- Closes the top and front of a control box, and holds the operator's switch, buzzer and pendant socket.
- Datum: column axis, box underside z = 0, mm.
- Box: y = -22 to 120, rear face x = 53, top z = 104, front edges x = -68.5, their upper corners notched 2 x 2 to clear a bend; M4 nuts at x = 43, y = -7, 49, 105.
- Column top plate: front edge x = -69, M4 at y = 112 and M3 at y = 29, both z = -8.
- Main switch: snap-in, cut-out 22 x 28.5 at y = 12, z = 74.
- Pendant socket: cut-out 11.2 x 19.8 at y = 105, z = 72, posts 25 apart.
- Buzzer: 42 across at y = 47, z = 11, screws at (29, -8) and (65, 30); leads enter at y = -9, z = 40.
- Comes off for service; needs an earth screw. 300 a year.

Taking off one part should open both the top and the front, so the hood is a single L of 2 mm S235, laser cut and bent once. Steel matches the box and can be earthed; an M4 hole in the top takes the earth screw.

The top covers 124 x 142 mm and rests on the box, held by three screws at its rear edge. The front panel hangs to z = -28, below the box floor. There it lies against the column's top plate, which holds its lower edge with one M4 screw and the buzzer's lower screw. The 42 mm buzzer would also fit above the floor, as the switch's 31 mm frame ends at z = 58.5; it sits lower so that its screw can reach the plate.

All cut-outs are in the flat blank, so the laser makes them in the same pass as the outline. The panel's lower near corner is cut away.

The part in OpenSCAD (millimetres):

```openscad
// Box hood. Top and front panel, from the box's underside.

$fn = 96;
eps = 0.01;

// ISO 273 medium
CLEARANCE_3 = 3.4;
CLEARANCE_4 = 4.5;
POST_TOP = 650;
TOP_THICK = 12;
SHEET = 2;
SHELF_THICK = 2;
SHELF_Z = POST_TOP + TOP_THICK;
BOX_X = [-71, 53];
BOX_Y = [-22, 120];
BOX_Z = SHELF_Z + SHELF_THICK;
BOX_TOP = 770;
APRON_Y = -3;
APRON_Z = 636;
HOOD_SCREWS = [for (y = [BOX_Y[0] + 15, (BOX_Y[0] + BOX_Y[1]) / 2, BOX_Y[1] - 15]) [BOX_X[1] - 10, y]];
APRON_SCREW_Y = 112;
SWITCH_AT = [12, 738];
SWITCH_CUT = [22, 28.5];  // rocker switch 31 x 25
PENDANT_AT = [105, 736];
PENDANT_CUT = [11.2, 19.8];  // D-sub 9, IEC 60807-3: rear shell 10.7 x 19.3
PENDANT_SPAN = 25;
JACK_HOLE = 3.2;
BUZZER_AT = [47, 675];
BUZZER_EAR = [18, 19];
BUZZER_LEAD = [-9, 704];
SMALL_WAY_D = 6;
HOOD_EARTH_AT = [-8, 36];

BUZZER_SCREWS = [for (way = [-1, 1]) BUZZER_AT + way * BUZZER_EAR];

x0 = BOX_X[0];
x1 = BOX_X[1];
y0 = BOX_Y[0];
y1 = BOX_Y[1];
top = BOX_TOP - BOX_Z;
bottom = APRON_Z - BOX_Z;

function arc(centre, r, from, to, steps = 24) =
    [for (i = [0:steps])
        let (a = from + (to - from) * i / steps)
        centre + r * [cos(a), sin(a)]];

// Section of the folded sheet, with an inside radius of one thickness.
module section() {
    bend = [x0 + 2 * SHEET, top - 2 * SHEET];
    polygon(concat(
        [[x1, top]],
        arc(bend, 2 * SHEET, 90, 180),
        [[x0, bottom], [x0 + SHEET, bottom]],
        arc(bend, SHEET, 180, 90),
        [[x1, top - SHEET]]
    ));
}

// Openings in the front panel, as y and height above the floor.
module panel_openings() {
    for (at = BUZZER_SCREWS)
        translate(at) circle(d = CLEARANCE_3);
    translate([APRON_SCREW_Y, POST_TOP + TOP_THICK / 2]) circle(d = CLEARANCE_4);
    translate(BUZZER_LEAD) circle(d = SMALL_WAY_D);

    translate(SWITCH_AT) square(SWITCH_CUT, center = true);
    translate(PENDANT_AT) {
        square(PENDANT_CUT, center = true);
        hull()
            for (way = [-1, 1])
                translate([0, way * PENDANT_SPAN / 2]) circle(d = JACK_HOLE);
    }
}

difference() {
    translate([0, y1, 0])
        rotate([90, 0, 0])
            linear_extrude(height = y1 - y0)
                section();

    // The apron stops short of the panel's low-y end.
    translate([x0 - eps, y0 - eps, bottom - eps])
        cube([SHEET + 2 * eps, APRON_Y - y0 + eps, -SHELF_THICK - bottom + eps]);

    for (at = concat(HOOD_SCREWS, [HOOD_EARTH_AT]))
        translate([at[0], at[1], top - SHEET - eps])
            cylinder(d = CLEARANCE_4, h = SHEET + 2 * eps);

    translate([x0 - eps, 0, -BOX_Z])
        rotate([90, 0, 90])
            linear_extrude(height = SHEET + 2 * eps)
                panel_openings();
}
```
